- Hand lever that locks a plate lifting clamp; 1,500 a year.
- Datum: shaft axis and the lever's underside (z = 0). Angles run anticlockwise from the right, lever shut; mm.
- Shaft: 12.95, ending at z = 9, with a 3 × 24 cross pin at z = 4.5 along 19°.
- Torque to overcome: 4.5 N m, with at most 60 N from a gloved hand.
- Catch pin: 5 diameter, 42 out at 118°, standing up to z = 5 and sprung with 7 N. The lever shuts anticlockwise and must push it in unaided, then let it spring out.
- Release button over the catch pin: flange 30.6 × 2.5, stem 8, stroke 5.5. A ring 34 × 3, pressed in, keeps it. The button's face is 14.05 above its stem's end, which rests on the catch pin, and must not stand proud.
- The body rises to z = 2.3 from 27 outside the catch pin's axis.
- Shut, stay between x = -144 and 28.

The torque needs at least 4.5 N m / 60 N = 75 mm of lever. The tip's centre is 89 mm out, which brings the hand force to 50 N. Shut, the handle lies back over the body, inside the width allowed.

The lever is laser-cut from 19 mm S355 and milled in a step. Its arm is the lower 9 mm, on the shaft. The handle is the upper 10, so it passes almost 7 mm above the body, and its top edge is rounded for the glove.

Between them is a boss of radius 20.5, bored from the front: a seat for the ring, then a chamber 31 across and 11 deep in all for flange and stroke. An 8.5 hole goes on through the floor and gives the 5 mm catch pin room to find it.

Under the boss, a groove runs from 7.5 deep at 28° from the hole to nothing at 7°. Its slope pushes the catch pin in as the lever shuts.

CAD program (CadQuery, mm):

```python
"""Lever. The shaft is at the origin. The handle stands clear of the body."""

from math import acos, atan2, cos, degrees, radians, sin
import cadquery as cq


def polar(length, angle):
    return cq.Vector(length * cos(radians(angle)), length * sin(radians(angle)))


def heading(v):
    return degrees(atan2(v.y, v.x))


THICK = 19.05
SHAFT_HOLE = 13
DRIVE_PIN_D = 3
BOSS_AT, BOSS_ANGLE, BOSS_R = 42, 118, 20.5
BOSS = polar(BOSS_AT, BOSS_ANGLE)
ARM_ANGLE, ARM_T = 109, 9
DRIVE_ANGLE = ARM_ANGLE - 90  # of the pin across the shaft
ARM_ARCS = [((0, 0), 13.3), ((6, 36), -5), (BOSS, BOSS_R), ((-24.5, 8.5), -8)]
TIP, TIP_R, LEVER_EDGE = cq.Vector(-76, 46.5), 7, 1.5
HANDLE_ARCS = [(BOSS, BOSS_R), (TIP, TIP_R), ((-49.5, 29), -9.5)]
DIMPLE_AT, DIMPLE_D, DIMPLE_DEPTH = 14.5, 5, 2
RING_D = 34
RING_T = 3
CHAMBER_D = 31
FLANGE_T = 2.5
CATCH_D = 8.5
PRESS = 5.5
RAMP_D, RAMP_FROM, RAMP_TO, RAMP_RISE = 12.7, 9, 28, 7.5  # the lead-in groove, in degrees from the catch hole


def outline(workplane, arcs):
    """The closed outline of a ring of arcs and their tangents."""
    arcs = [(cq.Vector(centre), r) for centre, r in arcs]
    ahead = arcs[1:] + arcs[:1]
    normals = [heading(b - a) - degrees(acos((ra - rb) / (b - a).Length)) for (a, ra), (b, rb) in zip(arcs, ahead)]
    first = arcs[0][0] + polar(arcs[0][1], normals[0])
    workplane = workplane.moveTo(first.x, first.y)
    for (centre, r), before, after in zip(ahead, normals, normals[1:] + normals[:1]):
        touch = centre + polar(r, before)
        leave = centre + polar(r, after)
        workplane = workplane.lineTo(touch.x, touch.y).tangentArcPoint((leave.x, leave.y), relative=False)
    return workplane.close()


def across(angle, level):
    """The plane square to a cross pin that points along angle."""
    return cq.Plane(origin=(0, 0, level), normal=polar(1, angle))


def ramp_ends():
    """Centres of the lead-in groove's ends, under the lever."""
    return (
        polar(BOSS_AT, BOSS_ANGLE + RAMP_FROM) + cq.Vector(0, 0, -RAMP_D / 2),
        polar(BOSS_AT, BOSS_ANGLE + RAMP_TO) + cq.Vector(0, 0, RAMP_RISE - RAMP_D / 2),
    )


start, end = ramp_ends()

handle = (
    outline(cq.Workplane("XY").workplane(offset=ARM_T), HANDLE_ARCS)
    .extrude(THICK - ARM_T)
    .faces(">Z")
    .edges()
    .fillet(LEVER_EDGE)
)
arm = outline(cq.Workplane("XY"), ARM_ARCS).extrude(ARM_T)

lever = (
    handle.union(arm)
    .faces(">Z")
    .workplane(origin=BOSS.toTuple())
    .cboreHole(CATCH_D, CHAMBER_D, RING_T + FLANGE_T + PRESS)
    .faces(">Z")
    .workplane(origin=BOSS.toTuple())
    .hole(RING_D, RING_T)
    .faces("<Z")
    .workplane(origin=(0, 0, 0))
    .hole(SHAFT_HOLE)
)

drive_pin = cq.Workplane(across(DRIVE_ANGLE, ARM_T / 2)).circle(DRIVE_PIN_D / 2).extrude(BOSS_AT, both=True)
dimple_centre = polar(DIMPLE_AT, ARM_ANGLE) + cq.Vector(0, 0, ARM_T)
dimple = cq.Workplane("XY", origin=dimple_centre.toTuple()).circle(DIMPLE_D / 2).extrude(-DIMPLE_DEPTH)
ramp = (
    cq.Workplane(cq.Plane(origin=start, normal=end - start))
    .circle(RAMP_D / 2)
    .extrude((end - start).Length, both=True)
)
ramp_end = cq.Workplane("XY", origin=end.toTuple()).sphere(RAMP_D / 2 - 0.02)

result = lever.cut(drive_pin).cut(dimple).cut(ramp).cut(ramp_end)
```
